Inside a small two-wheeled robot, one part must line up both gear motors, carry the cell and prop the neck. Datum: axle line at y 0, z 16; x along the axle, y to the rear.

- Motors: 12 high, 10 deep, output faces at x ±23.6 looking outward. Each has a 4 mm boss and two M1.6 threads at z 11.5 and 20.5. They go in from the front.
- Wheel hubs start at x ±25.4; the body's side holes are 21.8 across.
- Four 2 mm screws along y, at x ±18.8, z 30 and x ±12, z 7, clamp the part between shell faces at y ±6.8.
- The cell, 30 x 25 x 8, is taped behind, its top edge at z 35.9.
- The neck post's foot, a ring 10.6 to 19.2 across centred at y 4, rests at z 37 and brings down 110 N.
- A circuit board and its plug need x ±9 free below z 9.5.

Dry; 50,000 a year.

One casting sets all these positions without adjustment. Zinc fills the walls, which are 1.25 to 2 mm thick and 0.87 mm at the thinnest, round the screw holes in the lugs. It also holds the motor screws' load better than plastic.

The shape is a channel open to the front, so it draws from the die along y and the motors slide in the same way. Only the four 1.8 mm holes for the motor screws lie across the draw; a slide at each end forms them, together with the undrafted outer face. Slots in the end walls guide their bosses. The ends are drafted, so a square rail under each screw gives the motor a true face. The outer face lies at x 25.1, 0.3 mm short of the hub.

Four lugs, 13.6 mm long, fill the space between the shells and take the screws' clamping. The back carries the cell and is arched at z 9.9 over the board. A notch at z 35.9 shows where the cell's edge belongs.

Two horns at x ±7.4 carry the neck: 110 N over two sections of 1.7 x 6.3 mm is 5 MPa.

The part in build123d (millimetres):

```python
"""Motor frame. A die-cast channel, open to the front, that lines up the motors and carries the cell and the neck post's foot;
the four body screws clamp its lugs between the shells."""

import math
from build123d import *

DRAFT = 1.0
RIB_DRAFT = 0.6
CLEAR = 2.3
M16_CLEAR = 1.8
BODY_SCREW_UP, BODY_SCREW_LOW = (18.8, 30), (12, 7)
WHEEL_R = AXLE_Z = 16
MOTOR_WIDE = 12
MOTOR_HOLES = 9
MOTOR_BOSS = 4
MOTOR_X, FRAME_WALL, FRAME_Y, FRAME_END = 23.6, 1.7, 6.8, 1.5
FRAME_INNER = MOTOR_WIDE / 2 + 0.25
FRAME_BACK_WIDE, FRAME_ARCH, LUG, HORN_X, HORN_Y = 26, 9.9, 4.6, 7.4, 0.5
CELL_WIDE = 25
CELL_Z = 23.4
FRAME_NOTCH_Z = CELL_Z + CELL_WIDE / 2  # the cell is taped on flush with this edge, 1.1 under the neck post
POST_FOOT = 37


def across(y):
    """The upright plane at y, with the product's x and z; its normal points to the front."""
    return Plane.XZ.offset(-y)


def pair(x, z):
    return [(-x, z), (x, z)]


BODY_SCREWS = pair(*BODY_SCREW_UP) + pair(*BODY_SCREW_LOW)


def spots(places):
    return Locations(*[(x, 0, z) for x, z in places])


def growth(y0, y1, draft=RIB_DRAFT):
    return 2 * abs(y1 - y0) * math.tan(math.radians(draft))


def pin(d, y0, y1, draft=RIB_DRAFT):
    """A round boss or core pin on the y axis: d across at y0, and growing toward y1."""
    plane = Plane((0, y0, 0), x_dir=(0, 0, 1), z_dir=(0, y1 - y0, 0))
    return Solid.make_cone(d / 2, (d + growth(y0, y1, draft)) / 2, abs(y1 - y0), plane)


def rib(wide, high, y0, y1, corner=0, draft=RIB_DRAFT):
    """A rib or pad about the y axis: wide by high at y0, and growing toward y1."""
    with BuildPart() as part:
        for y, more in ((y0, 0), (y1, growth(y0, y1, draft))):
            with BuildSketch(across(y)):
                RectangleRounded(wide + more, high + more, corner + more / 2) if corner else Rectangle(wide + more, high + more)
        loft(ruled=True)
    return part.part


def motor_holes(way):
    """The screw holes in one end of the motor frame."""
    with BuildPart() as holes:
        with BuildSketch(Plane.YZ.offset(way * (MOTOR_X - 0.2))):
            with Locations((0, AXLE_Z - MOTOR_HOLES / 2), (0, AXLE_Z + MOTOR_HOLES / 2)):
                Circle(M16_CLEAR / 2)
        extrude(amount=way * (FRAME_END + 0.4))
    return holes.part


outer, end = FRAME_INNER + FRAME_WALL, MOTOR_X + FRAME_END
low_x, (up_x, up_z) = BODY_SCREW_LOW[0], BODY_SCREW_UP
less = growth(-FRAME_Y, FRAME_Y)
with BuildPart() as seat:  # one end; a square rail under each screw seats the motor's face
    with spots([(end, AXLE_Z)]):
        add(rib(2 * FRAME_END - 0.5, 2 * outer - 0.1, -FRAME_Y, FRAME_Y))
    split(bisect_by=Plane.YZ.offset(end), keep=Keep.BOTTOM)
    with BuildSketch(Plane.YZ.offset(MOTOR_X)):
        with Locations(*[(FRAME_Y, AXLE_Z + up) for up in (-MOTOR_HOLES / 2, MOTOR_HOLES / 2)]):
            Trapezoid(2.8, FRAME_Y + 2.5, 90 - DRAFT, rotation=90, align=(Align.CENTER, Align.MIN))
    extrude(amount=FRAME_END)
with BuildPart() as frame:
    with BuildSketch(across(FRAME_Y)):  # the back, which carries the cell
        with Locations((0, FRAME_ARCH)):  # the socket board passes under it
            Rectangle(2 * end - 1, AXLE_Z + outer - FRAME_ARCH - 0.5, align=(Align.CENTER, Align.MIN))
        with Locations((0, POST_FOOT)):
            RectangleRounded(FRAME_BACK_WIDE, POST_FOOT - AXLE_Z, 2, align=(Align.CENTER, Align.MAX))
        with Locations((0, FRAME_NOTCH_Z)):
            RectangleRounded(2 * (HORN_X - FRAME_WALL), 4, 0.8, align=(Align.CENTER, Align.MIN), mode=Mode.SUBTRACT)
        with Locations(*pair(low_x + 1.5, FRAME_ARCH)):
            Rectangle(5, 1.6)
    extrude(amount=FRAME_WALL)
    with spots([(0, AXLE_Z + outer - FRAME_WALL / 2)]):
        add(rib(2 * end - 1, FRAME_WALL - less, -FRAME_Y, FRAME_Y))
    with spots(pair(low_x + 1.5, AXLE_Z - outer + FRAME_WALL / 2)):
        add(rib(6, FRAME_WALL - less, -FRAME_Y, FRAME_Y))
    with spots(pair(up_x, (up_z + AXLE_Z + outer - 0.5) / 2)):
        add(rib(FRAME_WALL, up_z - AXLE_Z - outer + 0.5, -FRAME_Y, FRAME_Y))
    with spots(pair(HORN_X, (POST_FOOT + AXLE_Z + outer - 1) / 2)):  # horns that take a press on the head past the cell
        add(rib(FRAME_WALL, POST_FOOT - AXLE_Z - outer + 1 - growth(HORN_Y, FRAME_Y), HORN_Y, FRAME_Y))
    chamfer(frame.edges().filter_by(Axis.X).filter_by_position(Axis.Z, POST_FOOT - 0.2, POST_FOOT).group_by(Axis.Y)[0], 0.6)
    with spots(BODY_SCREWS):
        add(pin(LUG - less, -FRAME_Y, FRAME_Y))
        add(pin(CLEAR, FRAME_Y, -FRAME_Y), mode=Mode.SUBTRACT)
    add(seat.part)
    mirror(seat.part, about=Plane.YZ)
    with BuildSketch(Plane.YZ.shift_origin((0, 0, AXLE_Z))):  # slots with a lead-in for the motors' bosses
        half = MOTOR_BOSS / 2 + 0.1
        Circle(half)
        Polygon((0, half), (-FRAME_Y - 1, half + 0.4), (-FRAME_Y - 1, -half - 0.4), (0, -half), align=None)
    extrude(amount=end + 1, both=True, mode=Mode.SUBTRACT)
    add([motor_holes(-1), motor_holes(1)], mode=Mode.SUBTRACT)
    on_back = frame.edges().filter_by_position(Axis.Y, FRAME_Y - FRAME_WALL - 0.01, FRAME_Y - FRAME_WALL + 0.01)
    fillet(on_back.sort_by(SortBy.LENGTH)[-2:], 0.4)  # the root of the top wall, and the front edge of the arch

result = frame.part
```
